This plate fixes a horizontal carrying arm to the back of a stirrer's cast housing.
- Arm: stainless 304, 14 mm across, with a spigot 11.8 mm across and 2.5 mm long. It is joined to the plate for good.
- Housing: an upright flat pad, 49 × 21 mm, centred on the arm. Two blind M5 threads lie 14 mm above and below the arm's axis. A hollow in the pad's middle, 16 mm across, gives room behind the joint.
- The stand's clamp can slide along the arm right up to the plate, and then covers part of the lower screw's place.
- Worst load: 24 N m, bending the arm up or down, when a paddle strikes its vessel.
- Wiped with isopropyl alcohol.
- 3,000 a year.

The clamp can slide right up to the plate and over part of the lower screw, so the heads must be sunk. A 4 mm plate does that: the countersinks for M5 are 2.9 mm deep and leave 1.1 mm of straight hole. In 3 mm only 0.1 mm would be left.

The same 4 mm take the arm. Its spigot fills 2.5 mm of the 12 mm hole, and the weld the other 1.5 mm, from the pad's side.

The plate is 48 mm high and 20 mm wide, long in the direction of the bending. The pad backs it, so as it bends it pivots not on its lower end but near the edge of the pad's hollow, 8 mm below the arm's axis. Taken at that edge, the load on the upper screw is 24,000 / (14 + 8) = 1,090 N. At the edge of the arm's hole that bends the plate with 1,090 × 8 / 53 mm³ = 165 MPa. Stainless 304 yields at about 210 MPa, so it bears this, but with little to spare.

Outline and middle hole are laser cut; the screw holes are drilled and countersunk afterwards. The steel matches the arm's, for welding.

The model, in CadQuery:

```python
"""Arm plate, drawn lying flat: Z is the arm's axis, Z = 0 the face on the pad, and Y points up in use."""

import cadquery as cq

ARM_PLATE_W = 20
ARM_PLATE_T = 4
ARM_PLATE_HOLE = 12
ARM_SCREW_SPAN = 28
ARM_SINK_D = 11.3
ARM_SCREWS = [(0, side * ARM_SCREW_SPAN / 2) for side in (-1, 1)]


def arm_plate_blank():
    return (
        cq.Workplane("XY")
        .slot2D(ARM_SCREW_SPAN + ARM_PLATE_W, ARM_PLATE_W, 90)
        .circle(ARM_PLATE_HOLE / 2)
        .extrude(ARM_PLATE_T)
    )


plate = (
    arm_plate_blank()
    .faces(">Z")
    .workplane(origin=(0, 0, ARM_PLATE_T))
    .pushPoints(ARM_SCREWS)
    .cskHole(2 * 2.75, ARM_SINK_D, 90)
)

result = plate
```
